- Role: cross-member under a mattress, used in both beds of a daybed with a pull-out second bed.
- Upper bed: lies on ledges 45 mm wide, between rails 1,000 mm apart. Pitch 150 mm.
- Lower bed: the same ledges, between walls 1,010 mm apart. Pitch 145 mm.
- Screw positions in the ledges: 472 mm each side of the bed's centre line, in both beds.
- Gaps between neighbours: 85 mm at most.
- In the lower bed, no thicker than 22 mm, or a thick mattress won't pass underneath the frame.
- Load: a knee at mid-length, 800 N on one slat.
- Covered by the mattress; dry room.
- 26 in each product, 52,000 a year.

At 52,000 a year one slat has to serve both beds. A length of 996 mm leaves 2 mm at each end in the narrower bed and still bears 38 mm on each ledge in the wider one.

It is bare pine, 75 x 20 mm. The longer clear span is 1,010 - 90 = 920 mm, so a knee gives 800 x 920 / 4 / (75 x 20² / 6) = 37 MPa and about 24 mm of sag. Clear pine breaks at about 80. At 15 mm thick the stress would be 65 MPa, too close for wood with knots. The gaps come to 75 and 70 mm.

The section is the same all along, with 1.5 mm rounded edges, so slats are gang-ripped, planed and rounded in one pass through a four-sided moulder, sawn to length and drilled. Each end has one countersunk hole, 26 mm from the end, which keeps the screw head below the mattress.

CAD program (FreeCAD, mm):

```python
"""Slat."""

import FreeCAD as App
import Part
from FreeCAD import Vector

DEPTH = 1067
EASE = 1.5  # radius on long edges
POST = 42
POST_Y = (DEPTH - POST) / 2
RAIL_T = 25
DECK = 2 * POST_Y - RAIL_T  # clear width between the rails
SLAT_W = 75
SLAT_T = 20
SLAT_L = DECK - 4
SLAT_SCREW_Y = DECK / 2 - 28  # leaves room for a driver beside the back and the trundle's front
SCREW_HOLE = 4.5
SINK = 8
BOTH = (-1, 1)


def board(length, width, height):
    """A planed board along x, with eased edges."""
    box = Part.makeBox(length, width, height, Vector(-length / 2, -width / 2, -height / 2))
    long_edges = [e for e in box.Edges if abs(e.tangentAt(e.FirstParameter).x) > 0.9]
    return box.makeFillet(EASE, long_edges)


result = board(SLAT_L, SLAT_W, SLAT_T)
for s in BOTH:
    x = s * SLAT_SCREW_Y
    hole = Part.makeCylinder(SCREW_HOLE / 2, SLAT_T, Vector(x, 0, -SLAT_T / 2))
    sink = Part.makeCone(0, SINK / 2, SINK / 2, Vector(x, 0, SLAT_T / 2 - SINK / 2))
    result = result.cut(hole).cut(sink)

Part.show(result)
```
